We need the bracket that hinges a folding wire handle to the end wall of a freezer rack, 2,000 a year. The wall is 0.8 mm 304 stainless sheet.

Datum: the hinge axis, level, 3.4 mm off the wall and centred on the rack's 139.7 mm width. The handle is a 6 mm wire loop. Its two ends lie on the axis, straight from 7.5 to 51.5 mm either side of centre, then bend at 7.5 mm radius into legs at ±59 mm. The grip is 48 mm from the axis and hangs down at rest.

The handle must turn freely with some frost, take 98 N straight out when level, and stop when raised further for carrying, with at least 20 mm between grip and wall. It then lifts 98 N. Inside the wall, a shelf flange reaches from the axis to 12.7 mm above it, and nothing can be fixed to the wall there. Stay within 15 mm of the wall. The rack is frozen to -80 °C, washed and steamed at 121 °C.

A hat section does the whole job: a round channel over the wire, and a flange above and below spot welded to the wall. It is 1.2 mm 304 stainless, laser cut and formed on a press brake, with a matched punch and die for the channel, and stands 8 mm off the wall.

The channel is 6.8 mm inside, so the 6 mm wire has 0.8 mm of play for frost and forming errors. At 104 mm long it bears on all of the straight wire, and the loop's bends meet its ends and limit side play.

The upper flange rises to 25 mm, which leaves 12 mm for welds above the shelf flange behind the wall. The lower one goes down 18 mm, with 12 mm of flat.

The upper flange ends in two ears, centred on the legs at ±59 mm. Their lower corners stop the loop at 150°, with the grip 24 mm off the wall. Carrying presses each ear with about 98 x sin 30° x 48 / 13.9 / 2 = 85 N, edge on, which is its stiff direction.

The model, in FreeCAD:

```python
"""Keeper. Hat section over the handle's ends, with two ears. The origin is on the pivot; the wall lies toward -x."""

import math

import FreeCAD as App
import Part
from FreeCAD import Vector

CORNER = 2  # free corners of the blank
WIRE = 6
HANDLE_WIDTH = 118
HANDLE_BEND = 7.5
SWING = 150  # the raised grip stands 24 off the wall, clear for gloved fingers
KEEPER_SHEET = 1.2  # thickness and inside bend radius
CHANNEL = WIRE + 0.8  # inside width and depth, with play for forming, welding and frost
KEEPER_LENGTH = HANDLE_WIDTH - 2 * HANDLE_BEND + 1  # it bears on the straight wire; the bends limit the side play
KEEPER_BELOW, KEEPER_ABOVE = 18, 25  # from the pivot; the upper welds clear the shelf flange behind the wall
CROWN_X = CHANNEL / 2 + KEEPER_SHEET
LEAN = math.radians(180 - SWING)
EAR_Y = (HANDLE_WIDTH + KEEPER_SHEET) / 2
EAR_Z = (WIRE / 2 + CORNER + (CROWN_X - CORNER) * math.cos(LEAN)) / math.sin(LEAN) - CORNER
EAR_FILLET = 4


def fillet(shape, size, *centres):
    """Fillet the edges that have their centres at the given points."""
    edges = [e for e in shape.Edges if any(e.CenterOfMass.distanceToPoint(c) < 0.01 for c in centres)]
    return shape.makeFillet(size, edges)


radius = CHANNEL / 2
back = -radius
front = back + KEEPER_SHEET  # faces of the sheet along the wall
middle = back + KEEPER_SHEET / 2
end = KEEPER_LENGTH / 2

# Hat section, drawn with sharp bends
above = Part.makePolygon([
    Vector(0, -end, radius),
    Vector(back, -end, radius),
    Vector(back, -end, KEEPER_ABOVE),
    Vector(front, -end, KEEPER_ABOVE),
    Vector(front, -end, CROWN_X),
    Vector(0, -end, CROWN_X),
])
crown = Part.Arc(Vector(0, -end, CROWN_X), Vector(CROWN_X, -end, 0), Vector(0, -end, -CROWN_X)).toShape()
below = Part.makePolygon([
    Vector(0, -end, -CROWN_X),
    Vector(front, -end, -CROWN_X),
    Vector(front, -end, -KEEPER_BELOW),
    Vector(back, -end, -KEEPER_BELOW),
    Vector(back, -end, -radius),
    Vector(0, -end, -radius),
])
channel = Part.Arc(Vector(0, -end, -radius), Vector(radius, -end, 0), Vector(0, -end, radius)).toShape()
section = Part.Wire(above.Edges + [crown] + below.Edges + [channel])
keeper = Part.Face(section).extrude(Vector(0, KEEPER_LENGTH, 0))
keeper = fillet(keeper, 2 * KEEPER_SHEET, Vector(back, 0, radius), Vector(back, 0, -radius))
keeper = fillet(keeper, KEEPER_SHEET, Vector(front, 0, CROWN_X), Vector(front, 0, -CROWN_X))
keeper = fillet(keeper, CORNER, Vector(middle, -end, -KEEPER_BELOW), Vector(middle, end, -KEEPER_BELOW))

# Ears
height = KEEPER_ABOVE - EAR_Z
ear_middle = EAR_Z + height / 2
inside_y = EAR_Y - KEEPER_SHEET
ears = Part.makeBox(CROWN_X - back, 2 * EAR_Y, height, Vector(back, -EAR_Y, EAR_Z))
ears = ears.cut(Part.makeBox(CROWN_X - back, 2 * inside_y, height + 2, Vector(front, -inside_y, EAR_Z - 1)))
ears = fillet(ears, 2 * KEEPER_SHEET, Vector(back, -EAR_Y, ear_middle), Vector(back, EAR_Y, ear_middle))
ears = fillet(ears, KEEPER_SHEET, Vector(front, -inside_y, ear_middle), Vector(front, inside_y, ear_middle))
tip_y = EAR_Y - KEEPER_SHEET / 2
ears = fillet(ears, CORNER, *[Vector(CROWN_X, y, z) for y in (-tip_y, tip_y) for z in (EAR_Z, KEEPER_ABOVE)])

keeper = keeper.fuse(ears).removeSplitter()
keeper = fillet(keeper, EAR_FILLET, Vector(middle, -end, EAR_Z), Vector(middle, end, EAR_Z))

result = keeper
Part.show(result)
```
